Design the piece that leads the weight of a stack of battery boxes from the side walls of the lowest one into a pair of its feet. The walls are 1.5 mm steel, 437 mm apart inside, on a 1.5 mm steel floor; the feet are under the floor, 195 mm either side of the middle, each pushing up with 930 N and held by an M6 screw from below. Above the floor's top face there is 14.5 mm of height, and at the rear pair a wall stands 22.5 mm behind the feet's centre line. Each box has two such pairs, so 4,000 pieces a year.

Each wall stands about 24 mm outside its foot, so the piece sees 930 × 24 = 22 N·m all the way between the feet. The 1.5 mm floor can't take that, and there is little height to work in.

I fold a channel from 3 mm S355, 40 wide and 13 high, open upward. At the foot hole its stress is about 95 MPa. The flat side lies on the floor, where it can be welded along its edges, and 40 mm leaves 2.5 to the rear wall. It is 434 long: 1.5 mm short at each end, so that it drops in between the walls and the weld bridges the gap. An 8.7 mm hole over each foot takes a clinch nut M6, since 3 mm of sheet is little thread for a screw that holds a foot. Laser and press brake suit it, and it is coated with the case.

The model, in OpenSCAD:

```openscad
// Cross member. Leads the weight of a stack from the side walls into a pair of feet.

$fn = 96;

WIDTH = 440;
SHEET = 1.5;
PLATE_T = 3;
INNER_W = WIDTH - 2 * SHEET;
CLINCH_HOLE = 8.7;  // hole for an M6 clinch nut
MEMBER_W = 40;  // cross members over the feet
MEMBER_H = 13;
SOCKETS_X = [-195, 195];

leg = (MEMBER_W - PLATE_T) / 2;
bend = 1.5 * PLATE_T;  // bend radius at the centre line of the sheet
eps = 0.01;

// Area with an open top and two round lower corners of radius r about the bend centres.
module trough(r, top) {
    x = leg - bend;
    y = PLATE_T / 2 + bend;
    hull() {
        for (side = [-1, 1])
            translate([side * x, y]) circle(r);
        translate([-x - r, y]) square([2 * (x + r), top - y]);
    }
}

// Section of the sheet, bent along its centre line.
module folded() {
    difference() {
        trough(bend + PLATE_T / 2, MEMBER_H);
        trough(bend - PLATE_T / 2, MEMBER_H + eps);
    }
}

module member() {
    difference() {
        rotate([90, 0, 90])
            linear_extrude(INNER_W - 2 * SHEET, center = true)
                folded();
        for (x = SOCKETS_X)
            translate([x, 0, -eps])
                cylinder(d = CLINCH_HOLE, h = PLATE_T + 2 * eps);
    }
}

member();
```
